A user pulls our 5.4 kg instrument off a shelf by two front handles, with 100 N on each. Design one handle that fits either side, 200 a year.

Origin: the side wall's inner face, mid-height, front panel's outer face.

- The wall ends 8 mm behind the panel face. It offers two M4 threads, 12 mm deep, at 6 mm outward, heights ±34.5, running straight back.
- The case is 133 mm high, and its covers reach 10 mm outward.
- The front panel starts at the wall's inner face and carries keys and a display, so stay off it.
- The depth allowance leaves 60 mm in front of the panel.

Bare hands, indoors, wiped with alcohol. The handle also finishes the visible end of the wall. It must be fitted and tightened from the front with ordinary hand tools.

A closed loop with a shaped grip would waste much metal if milled, and 200 a year will not pay for a die-casting tool. So it is investment cast in A356, then faced at the foot, drilled and powder coated.

The loop is 133 mm high and stands 50 mm out. The opening of 108 × 23.5 mm takes four fingers. The grip is 18 mm deep in the direction of pull. Finger hollows at 16.6 mm pitch, four on the panel side and three on the outer side, are staggered, so the metal there stays 4.9 mm across. At 100 N mid-span the stress is (100 × 108 / 4) / (4.9 × 18² / 6) = 10 MPa.

Screw seats in the foot are open toward the panel side, so M4 × 20 screws enter sideways through the opening. They hold 7.5 mm of thread. A hexagon key reaches them through 4 mm holes in the grip, which leave only about 0.5 mm of metal on the inner side at the front. The part is symmetrical about mid-height, so it fits both sides.

CAD program (CadQuery, mm):

```python
"""Handle."""

import math

import cadquery as cq

WIDTH = 342
HEIGHT = 133
INSIDE = 320
M4_CLEAR = 4.5
TRIM_W = (WIDTH - INSIDE) / 2
TRIM_IN = 8
CORNER_R = 2.5
PORT_X = 6
PORT_Z = 34.5
PORTS = [(PORT_X, -PORT_Z), (PORT_X, PORT_Z)]
HANDLE_OUT, HANDLE_BEVEL, HANDLE_EDGE = 50, 5, 0.8
HAND_H, HAND_FROM, HAND_TO, HAND_R = 108, 8.5, 32, 2
STEP_W, STEP_OUT, TAPER = 0.6, 3, 3.5
WAVE_PITCH, WAVE_DEPTH = 16.6, 2.4
SEAT_OUT, SEAT_W, SEAT_X, KEY_HOLE = 4.5, 9, 5.3, 4
DIMPLE, DIMPLE_AT, DIMPLE_D = (6, 22), (60.5, 19), 1.5
SIN, COS = math.sin(math.radians(TAPER)), math.cos(math.radians(TAPER))
INNER_FACE = cq.Plane(origin=(STEP_W, 0, STEP_OUT), xDir=(0, 1, 0), normal=(COS, 0, -SIN))
INNER_RISE = cq.Plane(origin=(STEP_W, 0, STEP_OUT), xDir=(COS, 0, -SIN), normal=(SIN, 0, COS))
OUTER_RISE = cq.Plane(origin=(TRIM_W, 0, 0), xDir=(-1, 0, 0), normal=(0, 0, 1))


def rod(d, z0, z1, at):
    return cq.Workplane("XY", origin=(0, 0, z0)).pushPoints(at).circle(d / 2).extrude(z1 - z0)


def block(x0, x1, width, z0, z1):
    return cq.Workplane("XY", origin=(x0, 0, z0)).box(x1 - x0, width, z1 - z0, centered=(False, True, False))


def wave(plane, hollows):
    """A row of finger hollows, sunk toward the plane's +x."""
    level = WAVE_DEPTH / 2 + 0.1
    turns = [(level, (k - hollows + 0.5) * WAVE_PITCH / 2) for k in range(2 * hollows)]
    w = cq.Workplane(plane).workplane(offset=(HAND_FROM + HAND_TO) / 2).moveTo(*turns[0])
    for k, (a, b) in enumerate(zip(turns, turns[1:])):
        w = w.threePointArc((level + WAVE_DEPTH / 2 * (-1) ** k, (a[1] + b[1]) / 2), b)
    # the last arc runs out along its tangent
    lean = 2 * math.atan(2 * WAVE_DEPTH / WAVE_PITCH)
    out_x = level - WAVE_PITCH / 4 * math.sin(lean)
    out_y = turns[-1][1] + WAVE_PITCH / 4 * math.cos(lean)
    return w.lineTo(out_x, out_y).lineTo(out_x, -out_y).close().extrude(HANDLE_OUT)


def handle_casting():
    top = HEIGHT / 2
    half = [(top, -TRIM_IN), (top, HAND_TO), (top - HANDLE_BEVEL, HANDLE_OUT)]
    hand = (
        cq.Workplane("YZ", origin=(0, 0, (HAND_FROM + HAND_TO) / 2))
        .rect(HAND_H, HAND_TO - HAND_FROM)
        .extrude(TRIM_W)
        .edges("|X")
        .fillet(HAND_R)
    )
    # starts below x = 0, so that the tapered inner face runs unbroken to the bottom
    body = (
        cq.Workplane("YZ", origin=(-STEP_W, 0, 0))
        .polyline(half + [(-y, z) for y, z in half[::-1]])
        .close()
        .extrude(TRIM_W + STEP_W)
        .edges("|X and (not <Z)")
        .fillet(CORNER_R + 0.5)
        .cut(hand)
        .cut(cq.Workplane(INNER_FACE).rect(2 * HEIGHT, 2 * HEIGHT).extrude(-2 * TRIM_W))
        .cut(wave(INNER_RISE, 4))
        .cut(wave(OUTER_RISE, 3))
    )

    # the rims of the inner and outer flanks
    flanks = [e for f in body.faces().vals() if abs(f.normalAt().x) > 0.5 for e in f.Edges()]
    rims = [e for e in flanks if sum(e.isSame(o) for o in flanks) == 1 and e.Center().z > 0]
    body = body.newObject(rims).fillet(HANDLE_EDGE)

    # the square base takes the place of the inner half below the step
    room = block(-TRIM_W, TRIM_W / 2, 2 * HEIGHT, -2 * TRIM_IN, STEP_OUT)
    base = block(0, TRIM_W / 2, HEIGHT, -TRIM_IN, STEP_OUT)
    seats = (
        cq.Workplane("XY", origin=(0, 0, SEAT_OUT))
        .pushPoints([(0, PORT_Z), (0, -PORT_Z)])
        .slot2D(2 * SEAT_X + SEAT_W, SEAT_W)
        .extrude(HAND_FROM)
    )
    dimples = (
        cq.Sketch()
        .push([DIMPLE_AT, (-DIMPLE_AT[0], DIMPLE_AT[1])])
        .rect(*DIMPLE)
        .reset()
        .vertices()
        .fillet(1.5)
    )
    return (
        body.cut(room)
        .union(base)
        .cut(seats)
        .cut(cq.Workplane(INNER_FACE).placeSketch(dimples).extrude(DIMPLE_D, taper=20))
    )


result = (
    handle_casting()
    .cut(rod(M4_CLEAR, -TRIM_IN, HAND_FROM, PORTS))
    .cut(rod(KEY_HOLE, HAND_FROM, HANDLE_OUT, PORTS))  # the hexagon key reaches the screws through the grip
)
```
